This is the first turning housing of a hollow robot wrist, 400 a year. It joins two axes that cross at 55°. Distances count from the crossing.

Rear axis: at 113 mm the housing bolts to a bearing's inner ring with ten M5 on a 97 mm circle. A gear's 80 mm spigot enters by 3 mm. Two ball bearings of 78 mm outside diameter sit inside, the front one against a shoulder at 36 mm. A wear sleeve for a 145 mm lip seal is pressed on between 111 and 99 mm.

Front axis: a bearing of 100 mm outside diameter sits from 29 to 42 mm and must stand 1 mm proud. Its clamp ring, 129 mm across, takes twelve M4 on a 116 mm circle.

Bevel gears turn round the crossing, their teeth within a radius of 47.5 mm; the larger is 93 mm across, and its back edge, 90.5 mm across, reaches 50.6 mm from the crossing. They run in grease, filled through an R 1/2 plug. Peak torque is 165 N m. Paint mist outside.

The shape is a bent, hollow knuckle, so I sand cast it in A356 round one core. 165 N m means little to walls this thick; bearings and threads set the sizes.

Outside it runs from 152 mm at the rear to 130 at the front, round a 75 mm bend radius, with no ledge for paint. At the front that leaves 15 mm of wall round the 100 mm bore, enough for the M4 threads.

Inside, a ball-shaped room of 50 mm radius clears the bevels' teeth by 2.5 mm, and a 95 mm bore lets the larger one in and clears its back edge by 2.2 mm. Each end is faced, bored and tapped in one set-up, so its seats share an axis. The front bore is 12 mm deep for a 13 mm bearing, so the ring clamps the bearing and not the housing. The plug has a flat seat, and a 6 mm hole in the rim marks the zero position.

The model, in build123d:

```python
"""Roll housing."""

import math
from functools import cache
from typing import NamedTuple
from build123d import *

class Screws(NamedTuple):
    """Screws on one joint face. grip: from that face up to their heads, or to the tops of countersunk ones. washer: its bore, outside and thickness."""

    d: int
    length: int
    grip: float
    spots: list
    washer: tuple = ()
    countersunk: bool = False

    @property
    def seat(self):
        return self.grip - self.washer[2] if self.washer else self.grip

    @property
    def counterbore(self):
        return self.washer[1] + 1 if self.washer else COUNTERBORE[self.d]


def polar(radius, angle):
    return radius * math.cos(math.radians(angle)), radius * math.sin(math.radians(angle))


def circle_of(count, diameter, start=0.0):
    return [polar(diameter / 2, start + 360 * k / count) for k in range(count)]


def across(y, x=0.0, z=0.0, way=1):
    """The face at y that looks along +Y, or along -Y."""
    return Plane((x, y, z), x_dir=(-way, 0, 0), z_dir=(0, way, 0))


def under(z):
    """The face at z that looks down."""
    return Plane((0, 0, z), x_dir=(1, 0, 0), z_dir=(0, 0, -1))


def spun(face, angle):
    return Plane(face.location * Rot(0, 0, angle))


def radial(axis, angle, radius):
    """The face that looks outward at that angle and radius round a face's normal."""
    return Plane(spun(axis, angle).location * Plane.YZ.offset(radius).location)


PITCH = {3: 0.5, 4: 0.7, 5: 0.8, 6: 1, 8: 1.25, 10: 1.5, 12: 1.75, 16: 2, 20: 2.5}
COUNTERBORE = {3: 6, 4: 8, 5: 9.5, 6: 13, 8: 16, 10: 18, 12: 20, 16: 26, 20: 40}
LEAD_IN = 0.5
WRIST_X = 885
OBLIQUE = 55
BOX_X = (-40, 72)
MOTOR_PLATE_T = 25
FOREARM_X = (BOX_X[1] + MOTOR_PLATE_T, 690)
CASE_Z = (FOREARM_X[1] - WRIST_X, -100)
PLUG_D = 20.955
PLUG_LENGTH = 9
ROLL_BEARING, ROLL_BEARING_Z, ROLL_SEAL = (80, 165, 22), -135, (145, 165, 13)
ROLL_FACE = ROLL_BEARING_Z + ROLL_BEARING[2]
ROLL_INNER_SCREWS = Screws(5, 40, 30, circle_of(10, 97))
ROLL_ROWS = [(-100, 152), (-72, 145)]  # z, diameter
ROLL_PLUG_FACE, PLUG_SEAT = across(-62, 5, -3, -1), 24
ZERO_MARK, ZERO_MARK_D = radial(Plane.XY.offset(-93), 213, ROLL_ROWS[0][1] / 2), 6
ROLL_BEND_R, ROLL_BEND_D = 75, (138, 134, 130)
BEVEL_MODULE = 2
BEND_DRIVER = 36
BEND_DRIVEN = 46
SLEEVE_BEARING = (60, 78, 10)
SLEEVE_Z = (-208, -36)
SPIGOT_LENGTH = 3
BEND_BEARING = (70, 100, 13)
BEND_BEARING_Z = 29
BEND_SEAT = BEND_BEARING_Z + BEND_BEARING[2]
ROLL_MOUTH_Z = BEND_SEAT - 1
BEND_OUTER_SCREWS = Screws(4, 12, 4, circle_of(12, 116, 15))
BEND_PLANE = Plane(Rot(0, OBLIQUE, 0))


def outline(points, plane=Plane.XY, corner=0.0):
    with BuildSketch(plane) as sketch:
        Polygon(*points, align=None)
        if corner:
            fillet(sketch.vertices(), corner)
    return sketch.sketch


def disc(diameter, plane=Plane.XY, spots=((0, 0),)):
    with BuildSketch(plane) as sketch:
        with Locations(*spots):
            Circle(diameter / 2)
    return sketch.sketch


def level(z):
    return Plane.XY.offset(z)


def turned(profile, plane=Plane.XY, mode=Mode.ADD):
    """Revolves a profile of (diameter, z) about the plane's normal."""
    half = outline([(d / 2, z) for d, z in profile], Plane(plane.location * Plane.XZ.location))
    revolve(half, Axis(plane.origin, plane.z_dir), mode=mode)


def bored(face, *steps):
    """Cuts a stepped bore with a lead-in. steps: (diameter, depth below the face), the widest first."""
    profile, top = [(0, 0), (steps[0][0] + 2 * LEAD_IN, 0)], LEAD_IN
    for d, depth in steps:
        profile += [(d, -top), (d, -depth)]
        top = depth
    turned(profile + [(0, -top)], face, Mode.SUBTRACT)


def holes(face, spots, diameter, depth):
    extrude(disc(diameter, face, spots), -depth, mode=Mode.SUBTRACT)


def thread_depth(screws):
    return math.ceil(screws.length - screws.grip + 1.5 * PITCH[screws.d])


def tapped(face, screws, through=0.0):
    """Threads below a joint face: blind with the tap drill's run-out, or through a wall of that thickness."""
    holes(face, screws.spots, screws.d, through or thread_depth(screws))
    if not through:
        holes(face, screws.spots, screws.d - PITCH[screws.d], thread_depth(screws) + 2 * PITCH[screws.d])


def plug_hole(face):
    holes(face, [(0, 0)], PLUG_D, PLUG_LENGTH + 3)
    holes(face, [(0, 0)], 19, PLUG_LENGTH + 7)


def pitch_cone(teeth, mate):
    """Half angle and length of a wrist bevel's pitch cone. Its apex is the origin, and the gear lies below it."""
    shafts = math.radians(180 - OBLIQUE)
    angle = math.atan2(math.sin(shafts), mate / teeth + math.cos(shafts))
    return angle, BEVEL_MODULE * teeth / 2 / math.sin(angle)


def bend_sections(corner, way, radius, diameters):
    """Round sections along a bend that joins the Z axis to the oblique axis through the corner."""
    pivot = Pos(way * radius, 0, corner - radius * math.tan(math.radians(OBLIQUE / 2)))
    return [disc(d, Plane(pivot * Rot(0, way * OBLIQUE * k / (len(diameters) - 1), 0) * Pos(-way * radius, 0, 0))) for k, d in enumerate(diameters)]


@cache
def roll_body():
    journal = ROLL_SEAL[0]
    with BuildPart() as body:
        bend = bend_sections(0, 1, ROLL_BEND_R, ROLL_BEND_D)
        loft([*[disc(d, level(z + 1)) for z, d in ROLL_ROWS], bend[0]])
        loft(bend)
        extrude(bend[-1], ROLL_MOUTH_Z - ROLL_BEND_R * math.tan(math.radians(OBLIQUE / 2)))
        turned([(0, ROLL_FACE), (112, ROLL_FACE), (112, ROLL_FACE + 1), (journal - 2, ROLL_FACE + 1), (journal, ROLL_FACE + 2), (journal, CASE_Z[1] + 1), (0, CASE_Z[1] + 1)])
    return body.part


def roll_room():
    """The bevels turn in a ball-shaped room round the wrist point"""
    with BuildPart() as room:
        Sphere(pitch_cone(BEND_DRIVER, BEND_DRIVEN)[1] + 2.5, rotation=(0, 0, 180))
    return room.part


ROLL_BORES = (ROLL_BEARING[0], SPIGOT_LENGTH + 1), (SLEEVE_BEARING[1], SLEEVE_Z[1] - ROLL_FACE), (SLEEVE_BEARING[1] - 2.6, -25 - ROLL_FACE)
ROLL_MOUTH = (BEND_BEARING[1], BEND_BEARING[2] - 1), (BEVEL_MODULE * BEND_DRIVEN + 3, BEND_SEAT - 9)

mouth = BEND_PLANE.offset(ROLL_MOUTH_Z)
with BuildPart() as housing:
    add(roll_body())
    add(roll_room(), mode=Mode.SUBTRACT)
    bored(under(ROLL_FACE), *ROLL_BORES)
    bored(mouth, *ROLL_MOUTH)
    extrude(disc(PLUG_SEAT, ROLL_PLUG_FACE), 10, mode=Mode.SUBTRACT)
    plug_hole(ROLL_PLUG_FACE)
    holes(ZERO_MARK, [(0, 0)], ZERO_MARK_D, ZERO_MARK_D)
    tapped(under(ROLL_FACE), ROLL_INNER_SCREWS)
    tapped(mouth, BEND_OUTER_SCREWS)

result = housing.part
```
